Background: a pool robot's toothed track runs on hollow acetal wheels. Guide horns on the track's outer edge run just outside the wheel's drum. The cap closes the drum and keeps the horns from wandering outward.

Measured from the drum's outer end, outward positive, in mm:

- Drum bore 56.5 at its mouth, slightly tapered; six ribs inside offer a stop at −6.
- Horns lie from 0.3 to 2.9, reach in to radius 28.8, and must run free.
- The track's pitch radius is 35.
- A fixed axle of 7.94 passes through.
- A thrust washer, 16 outside, has its inner face at 6.4. The cap turns against it.
- Side push from the track in turns: 5 N.
- Sand and pool water; no grease.
- Quantity: 48,000 a year.

The cap is a second flange that can only go on after the track, so it is a separate piece pressed into the drum. Acetal matches the wheel, runs on wet steel and is stable in water.

A ring 1.9 mm thick enters the bore with a few hundredths of interference and stops on the six ribs. That sets the flange's inner face at 3.7 mm, so the horns have 0.3 mm of play inboard and 0.8 outboard. Under them the ring's radius is 28.3 mm, 0.5 less than the horns reach.

The flange goes out to 35.5 mm, just past the pitch line, and covers the whole height of the horns. A raised rim along its edge stiffens the 2.4 mm web. A hub with an 8.3 mm bore guides the cap on the axle, and the web's outer face runs 0.3 mm from the thrust washer.

All steps face one way or the other along the axis, so a plain two-plate mould makes it.

The part in FreeCAD (millimetres):

```python
"""Wheel cap. It turns about the y axis; outward is +y, and the drum's outer end is at y = 184.3."""

import math
import FreeCAD as App
import Part
from FreeCAD import Vector

THRUST_Y = 190.7
PITCH = 10
WHEEL_TEETH = 22
WHEEL_R = WHEEL_TEETH * PITCH / math.tau
CAP_Y = 188
CAP_SEAT = 178.3


def turned(profile):
    """A profile of (radius, y) revolved about the y axis."""
    points = [Vector(r, y, 0) for r, y in profile]
    face = Part.Face(Part.makePolygon(points + points[:1]))
    return face.revolve(Vector(0, 0, 0), Vector(0, 1, 0), 360)


rim = WHEEL_R - 6.7
cap = turned([(4.15, CAP_Y - 4.2), (4.9, CAP_Y - 5), (6.3, CAP_Y - 5), (6.5, CAP_Y), (rim - 2.1, CAP_Y), (rim - 1.9, CAP_SEAT), (rim - 0.5, CAP_SEAT), (rim - 0.065, CAP_SEAT + 1), (rim + 0.025, CAP_Y), (35.5, CAP_Y),
              (35.3, CAP_Y + 5), (34.5, CAP_Y + 6), (33.4, CAP_Y + 6), (32.6, CAP_Y + 5), (32.4, THRUST_Y - 0.3), (4.9, THRUST_Y - 0.3), (4.15, THRUST_Y - 1.1)])

result = cap
Part.show(result)
```
